Design the shelf that carries a row of server blades. x is from the middle, y forward from the bulkhead's front face.

- Side walls: 1.2 mm sheet, inner faces at x = ±209.1, with slots 20.4 x 1.7 mm centred at y = 47, 197, 347, 497 and 577.
- Bulkhead: 1.2 mm sheet, with slots 9.5 x 2 mm at x = 0, ±105 and ±192. It comes on from behind, then shifts 3 mm towards −x. Blades push it rearward. A circuit board stands 6 mm behind its front face.
- Blades: 619 mm long, 13 kg a row. The tops of the blades below are 0.8 mm under the shelf.
- A removable divider is screwed down (M3) at x = 1, y = 575; nothing may stick out below. Except in the lowest position, the divider of the row below, 10 mm wide, ends 0.3 mm under the shelf's middle.
- In the lowest position, three 1.2 mm walls at x = 0 and ±104.85 locate from below with 20 mm tabs at y = 80, 344 and 542.

Two per chassis, 8,000 a year.

Sag decides this part. Flat 1.2 mm sheet over 418 mm would drop about 6.5 mm under 13 kg, with 0.8 mm available. I emboss nine ribs across it, 400 x 30 mm and 2 mm high, which bring the sag to about 0.85 mm, the shelf's own 2.4 kg included. With the divider of the row below in place, the middle comes to rest on it after 0.3 mm, which leaves 0.8 - 0.3 = 0.5 mm over the blades. With that divider out, 0.85 mm is still slightly too much, so a load test must show whether the middle touches. The blades slide on the rib tops.

The sheet is galvanised steel, turret punched, with a short tool walking along each rib. Nothing is bent. Five 20 mm tabs on each side enter the wall slots.

At the rear, five hooks pass through the bulkhead. After its 3 mm shift, their noses overlap the slots' edges by 2.75 mm from behind and hold it against the blades' push.

The last rib lies at y = 575, so the divider's nut sits in its hollow and stays above the underside. The slots for the lower walls fall on the flats between ribs.

CAD program (FreeCAD, mm):

```python
"""Shelf. The bulkhead's front face is at y = 193 here, so y is 193 more than in the brief; z = 0 is the top of the flat sheet."""

import FreeCAD as App
import Part
from FreeCAD import Vector

DEPTH = 812
TUB = 423
T = 1.2  # sheet of the shell
TUB_IN = TUB / 2 - T
BAY = TUB_IN - T  # inner face of the side walls
RIBS, RIB_L, RIB_W, RIB_H = [240 + 66 * k for k in range(9)], 400, 30, 2  # the blades ride on the ribs
SHELF_TABS, WALL_TABS, TAB, TAB_OUT = (240, 390, 540, 690, 770), (273, 537, 735), 20, 4  # tabs in slots
HOOKS, HOOK_SHIFT = (-192, -105, 0, 105, 192), 3  # by which the shelf holds the bulkhead
UNIT_L = 619
SUPPLY_PITCH = (2 * BAY + T) / 4
BULK_Y = DEPTH - UNIT_L

WALL_SLOTS = [(k * SUPPLY_PITCH, y) for k in (-1, 0, 1) for y in WALL_TABS]


def sheet(x, y, width, length):
    """A rectangle as thick as the sheet, centred on x, y."""
    return Part.makeBox(width, length, T, Vector(x - width / 2, y - length / 2, -T))


def hook(x):
    """A hook at the rear edge, its tip shifted sideways."""
    points = [
        (x - 1.5, BULK_Y),
        (x - 1.5, BULK_Y - 5),
        (x + 4.5 + HOOK_SHIFT, BULK_Y - 5),
        (x + 4.5 + HOOK_SHIFT, BULK_Y - T - 0.2),
        (x + 4.5, BULK_Y - T - 0.2),
        (x + 4.5, BULK_Y),
    ]
    outline = Part.makePolygon([Vector(px, py, -T) for px, py in points + points[:1]])
    return Part.Face(outline).extrude(Vector(0, 0, T))


def rib(y):
    """A rib with 45 degree flanks above z = 0 and a straight foot as deep as the sheet."""
    length, width = RIB_L + 2 * RIB_H, RIB_W + 2 * RIB_H
    body = Part.makeBox(length, width, RIB_H + T, Vector(-length / 2, y - width / 2, -T))
    corners = [e for e in body.Edges if e.BoundBox.ZLength > T]
    body = body.makeFillet(3 + RIB_H, corners)
    top = max(body.Faces, key=lambda f: f.CenterOfMass.z)
    return body.makeChamfer(RIB_H, top.Edges)


shelf = sheet(0, BULK_Y + UNIT_L / 2, 2 * BAY, UNIT_L)
tabs = [sheet(0, y, 2 * (TUB_IN + TAB_OUT), TAB) for y in SHELF_TABS]
shelf = shelf.multiFuse(tabs + [hook(x) for x in HOOKS]).removeSplitter()

# Embossed across the sheet
ribs = [rib(y) for y in RIBS]
shelf = shelf.multiFuse(ribs).removeSplitter()
shelf = shelf.cut([r.translated(Vector(0, 0, -T)) for r in ribs])

wall_slots = [sheet(x, y, T + 0.4, TAB + 0.4) for x, y in WALL_SLOTS]
divider_nut = Part.makeCylinder(4.2 / 2, T, Vector(1, RIBS[-1], RIB_H - T))
shelf = shelf.cut(wall_slots + [divider_nut]).removeSplitter()

result = shelf
Part.show(result)
```
